- Stiffens the tail of a lute's bowl from inside, round its sound hole.
- Datum: centre of the sound hole on the bowl's outer crown. The tail curves at R180 across and R435 lengthwise.
- The bowl's wall is 3 mm thick. Inside, it has four rows of strips, each flat lengthwise of the tail and turned 6.25° from the next. Their centre seam crosses the hole.
- The soundboard's plane lies 94 mm to one side of the datum, leaning 12.5°. On the other side, at 93.5 mm, the points of 15 more strips meet. From there on the bowl's outside is a ball of R180.
- A ring 58 mm across seats 7 mm below the crown. The air passage behind it is 50 mm.
- A string anchor at the soundboard edge presses inward with up to 350 N.
- Linings inside the bowl begin 37 mm from the centre line.
- 300 a year.

This block has to tie together a seam, a hole and the meeting point of 15 strips. One piece does all three, from the soundboard to 34 mm beyond that point, where it ends in a half circle round it.

It holds about 0.2 litre of wood, so I choose spruce: roughly 90 g, where beech would weigh about 145 g.

At 68 mm wide it leaves 9 mm beside the 50 mm hole and stays 3 mm clear of the linings. It reaches 27 mm below the crown, which leaves 20 mm of wood under the ring. A 58.2 mm counterbore gives the ring a ledge 4.1 mm wide.

It is routed from solid with a flat inner face to hold it by. The outside carries a facet for each row of strips, as a plain curved face would touch them only in places.

The model, in CadQuery:

```python
"""Tail block."""

from math import cos, radians, sin
import cadquery as cq

BOWL_L, PIVOT_Y = 400, 435
TAIL_R = 180  # radius of the bending form at the tail
SIDE_ANGLE = 25
SIDE_ROWS = 4
WALL = 3  # the leaf that a stave is bent from
GLUE = 0.1  # play of a glued fit
TAIL_BLOCK_W = 68
TAIL_BLOCK_DEPTH = 27
EDGING_D = 58
RECESS_DEPTH = 7
SOUND_HOLE_D = 50
ROW_ANGLE = SIDE_ANGLE / SIDE_ROWS
INSIDE = WALL + GLUE  # the block lies a glue line inside the staves
APEX_Y = (PIVOT_Y - INSIDE) * sin(radians(SIDE_ANGLE / 2))  # from the sound hole to the point of the fan


def swung(angle, radius):
    """Y and Z of a point at a radius from the pivot, swung up from the sound hole's axis."""
    return radius * sin(radians(angle)), radius * cos(radians(angle)) - PIVOT_Y


FAN = SIDE_ANGLE / 2
LEAVES = [(row + 0.5) * ROW_ANGLE - FAN for row in range(SIDE_ROWS)]  # the middles of the side staves


def within_leaf(middle):
    """The room inside a stave at the tail, which stays flat across, as it was bent."""
    a = radians(middle)
    plane = cq.Plane(
        origin=(0, *swung(middle, PIVOT_Y - TAIL_R)),
        xDir=(1, 0, 0),
        normal=(0, cos(a), -sin(a)),
    )
    return cq.Workplane(plane).circle(TAIL_R - INSIDE).extrude(BOWL_L, both=True)


def sector(start, end):
    """The wedge between two planes through the pivot."""
    return (
        cq.Workplane("YZ")
        .polyline([(0, -PIVOT_Y), swung(start, 2 * PIVOT_Y), swung(end, 2 * PIVOT_Y)])
        .close()
        .extrude(TAIL_BLOCK_W, both=True)
    )


# Its round end backs the points of the fan staves
blank = (
    cq.Workplane("XY")
    .moveTo(-TAIL_BLOCK_W / 2, -2 * APEX_Y)
    .lineTo(TAIL_BLOCK_W / 2, -2 * APEX_Y)
    .lineTo(TAIL_BLOCK_W / 2, APEX_Y)
    .threePointArc((0, APEX_Y + TAIL_BLOCK_W / 2), (-TAIL_BLOCK_W / 2, APEX_Y))
    .close()
    .extrude(-TAIL_BLOCK_DEPTH)
    .faces(">Z")
    .workplane(origin=(0, 0, 0))
    .cboreHole(SOUND_HOLE_D, EDGING_D + 2 * GLUE, RECESS_DEPTH)
)

fan_room = cq.Workplane("XY", origin=(0, *swung(FAN, PIVOT_Y - TAIL_R))).sphere(TAIL_R - INSIDE)
under_fan = blank.intersect(sector(FAN, FAN + SIDE_ANGLE)).intersect(fan_room)

block = blank.intersect(sector(-FAN, FAN))
for middle in [*LEAVES, FAN]:  # a facet for each row of staves
    block = block.intersect(within_leaf(middle))

result = block.union(under_fan, clean=False)
```
